This part carries the right-hand end of an evaporator coil, which hangs on a thin upright partition inside a cabinet cooler.

Distances are from the partition's face, from the coil's underside, and outward from the fins' end.
- Fins: 58 to 124 mm from the partition, 406.4 mm high.
- Tubes: rows at 69, 91 and 113 mm, each of 16 at 25.4 mm pitch. The outer rows start 19.05 mm up, the middle one 6.35 mm. Tubes are 7.94 mm across, expanded to 8.28 mm once laced.
- Partition holes: for M5 screws, 14 mm outward, 30, 203 and 376 mm up. Screws are driven from the far side, by one fitter.
- Two pipes pass in front of the fins' end: 12.7 mm across at 275 mm up, 9.5 mm at 298 mm. Air must pass there too.
- Load: half of a 5 kg coil at 2.2 g in lifting, 54 N.
- Condensate wets it.
- Yearly need: 400.

Between fins and partition there are 58 mm that must stay open for air and two pipes, so the plate crosses them on three separate feet. It is laser-cut from 1.5 mm aluminium, which stands condensate without paint, and bent at the feet only.

Each foot is 44 mm high and centred on its screw. The openings between them are 129 mm high, and both pipes pass through the upper one, which runs from 225 to 354 mm.

A 24 mm flange on each foot turns outward and lies on the partition. Its 6.4 mm hole takes a pressed-in M5 nut, so the fitter on the far side has nothing to hold behind it.

The load is small: 54 N at 91 mm from the partition, over screws 346 mm apart, pulls the top one with 54 x 91 / 346 = 14 N.

The 48 tube holes are 8.2 mm. That gives 0.26 mm of play for lacing, and a grip once the tubes are expanded to 8.28 mm.

CAD program (OpenSCAD, mm):

```openscad
// Evaporator right plate.
// x runs away from the partition, whose face is at x = -113, and is 0 at the farthest row of tubes;
// y runs up from the coil's underside, and z outward from the fins' end.

$fn = 96;

SHEET = 1.2;
FLANGE = 24;
M5_CLINCH = 6.4;
PARTITION_Y = -138;
PARTITION_T = 0.8;
OUTLET_GAP = 12;
TUBE_PITCH = 25.4;
ROW_PITCH = 22;
TUBES = 8;
CIRCUIT = TUBES * TUBE_PITCH;  // each coil is two circuits, one above the other
FIN_PITCH = 1.75;
FINS = 240;
FIN_BORE = 8.2;
FIN_HALF = FINS * FIN_PITCH / 2;
END_PLATE_T = 1.5;
ROWS = [for (k = [0:2]) -SHEET - OUTLET_GAP - ROW_PITCH * (k + 0.5)];  // the rows' places in the cooler, on the scale of PARTITION_Y, the farthest from the partition first
EVAPORATOR_SCREW_X = 224;
EVAPORATOR_FOOT = 44;
EVAPORATOR_FEET = [30, 203, 376];  // air and pipes pass between the feet of its end plates

far = max(ROWS) + ROW_PITCH / 2 - ROWS[0];
high = 2 * CIRCUIT;
near = PARTITION_Y + PARTITION_T - ROWS[0];
fins = far - len(ROWS) * ROW_PITCH;
eps = 1;

// A square bend of inner radius t, with one leg along x and the other up y.
module bend_profile(length, leg, t) {
    intersection() {
        square([length, leg]);
        difference() {
            offset(r = 2 * t) translate([2 * t, 2 * t]) square([length, leg]);
            offset(r = t) translate([2 * t, 2 * t]) square([2 * length, 2 * leg]);
        }
    }
}

// A foot with its flange, centred on y = 0.
module foot() {
    translate([near, 0, 0])
        rotate([90, 0, 0])
            linear_extrude(EVAPORATOR_FOOT, center = true)
                bend_profile(fins - near + eps, FLANGE, END_PLATE_T);
}

// The tubes' holes; the rows are staggered by half a pitch.
module tube_holes() {
    for (circuit = [0, 1], row = [0:len(ROWS) - 1], k = [0:TUBES - 1])
        translate([ROWS[row] - ROWS[0],
                   circuit * CIRCUIT + TUBE_PITCH * (k + (row % 2 == 1 ? 0.25 : 0.75)),
                   -eps])
            cylinder(d = FIN_BORE, h = END_PLATE_T + 2 * eps);
}

module screw_holes() {
    for (y = EVAPORATOR_FEET)
        translate([near - eps, y, EVAPORATOR_SCREW_X - FIN_HALF])
            rotate([0, 90, 0])
                cylinder(d = M5_CLINCH, h = END_PLATE_T + 2 * eps);
}

// The right-hand tube sheet of the coil, with the flanges that it is screwed on by.
difference() {
    union() {
        translate([fins, 0, 0]) cube([far - fins, high, END_PLATE_T]);
        for (y = EVAPORATOR_FEET)
            translate([0, y, 0]) foot();
    }
    tube_holes();
    screw_holes();
}
```
